- Fixes a tool saddle to a swinging arm; two on each side, 1,200 a year.
- It joins two steel plates that lie face to face: the saddle's cheek, 13 mm thick, and the arm, 10 mm thick. Both have 12 H7 holes.
- The cheek's free side has a seat 20 mm across and 4 mm deep. Nothing may stand out of it, as a housing passes 2 mm away.
- The arm's outer side is free for a washer and a screw head.
- The joint is set anew by hand when the station changes, so the pin must come out with ordinary keys and fit closely.
- Shear between the plates: up to 26 kN, in either direction.

An ordinary screw would leave clearance in the hole and put its thread in shear. I split the work instead: a ground sleeve takes the shear, and an M6 screw from the arm's side only draws it tight.

The shank is 11.99 mm across and 18.5 mm long, which ends 0.5 mm inside the arm's outer face, so the washer clamps the arm and not the pin. The head, 19 x 4 mm, fills its seat and stays flush. An 8 mm hexagon socket, 3 mm deep, holds the pin while the screw is turned.

The M6 thread runs 15 mm in from the tip and so crosses the shear plane. There 85 mm² remains, and 26 kN gives about 310 MPa. That calls for quenched and tempered 42CrMo4. The pin is turned and tapped from bar, the socket broached, and the shank ground after heat treatment. A grinding wheel can't make a sharp corner under the head: a radius of 0.3 mm left there would ride on the sharp edge of the cheek's hole and hold the head about 0.2 mm out of its seat. So the wheel runs out into a relief groove right under the head, 1 mm wide and 0.2 mm deep. The groove's own corner may have a radius of up to 0.2 mm, which stays inside the hole.

The part in CadQuery (millimetres):

```python
"""Saddle pin. A fitted sleeve: it takes the shear, and an M6 screw from outside draws it tight."""

import math
import cadquery as cq

CORE = {3: 2.5, 5: 4.2, 6: 5, 8: 6.8, 10: 8.5, 12: 10.2, 16: 14}
LEAD_IN = 0.5  # chamfer of the shank's tip
BLADE_T = 10
CHEEK_T = 13
FIT_D = 12
FIT_SEAT = (20, 4)
FIT_HEAD_D = 19
FIT_SOCKET = (8, 3)
FIT_M6_DEPTH = 15
FIT_RELIEF = (1, 0.2)  # width and depth of the groove under the head, where the grinding wheel runs out
FIT_SHANK_D, FIT_SHANK_L = FIT_D - 0.01, CHEEK_T - FIT_SEAT[1] + BLADE_T - 0.5


def broken(steps):
    """A turned contour of (diameter, z) corners; a third number chamfers that corner."""
    points = []
    for k, (d, z, *size) in enumerate(steps):
        if not size:
            points.append((d, z))
            continue
        for other in (steps[k - 1], steps[(k + 1) % len(steps)]):
            run = math.hypot((other[0] - d) / 2, other[1] - z)
            points.append((d + (other[0] - d) * size[0] / run, z + (other[1] - z) * size[0] / run))
    return points


def section(steps):
    """Half the section of a turned piece, to be revolved about z."""
    return cq.Workplane("XZ").polyline([(d / 2, z) for d, z in broken(steps)]).close()


FIT_PIN = [(0, -FIT_SHANK_L), (FIT_SHANK_D, -FIT_SHANK_L, LEAD_IN), (FIT_SHANK_D, -FIT_RELIEF[0]), (FIT_SHANK_D - 2 * FIT_RELIEF[1], -FIT_RELIEF[0]), (FIT_SHANK_D - 2 * FIT_RELIEF[1], 0),
           (FIT_HEAD_D, 0, 0.3), (FIT_HEAD_D, FIT_SEAT[1], 0.3), (0, FIT_SEAT[1])]
SOCKET_HOLE_DEPTH = FIT_SOCKET[1] + 1

tip = cq.Workplane("XY", origin=(0, 0, -FIT_SHANK_L))
top = cq.Workplane("XY", origin=(0, 0, FIT_SEAT[1]))

pin = (
    section(FIT_PIN)
    .revolve(360, (0, 0), (0, 1))
    .cut(tip.circle(CORE[6] / 2).extrude(FIT_SHANK_L + FIT_SEAT[1]))
    .cut(tip.circle(6 / 2).extrude(FIT_M6_DEPTH))
    .cut(top.polygon(6, FIT_SOCKET[0] / math.cos(math.pi / 6)).extrude(-FIT_SOCKET[1]))
    .cut(top.circle(FIT_SOCKET[0] / 2).extrude(-SOCKET_HOLE_DEPTH))
)

result = pin
```
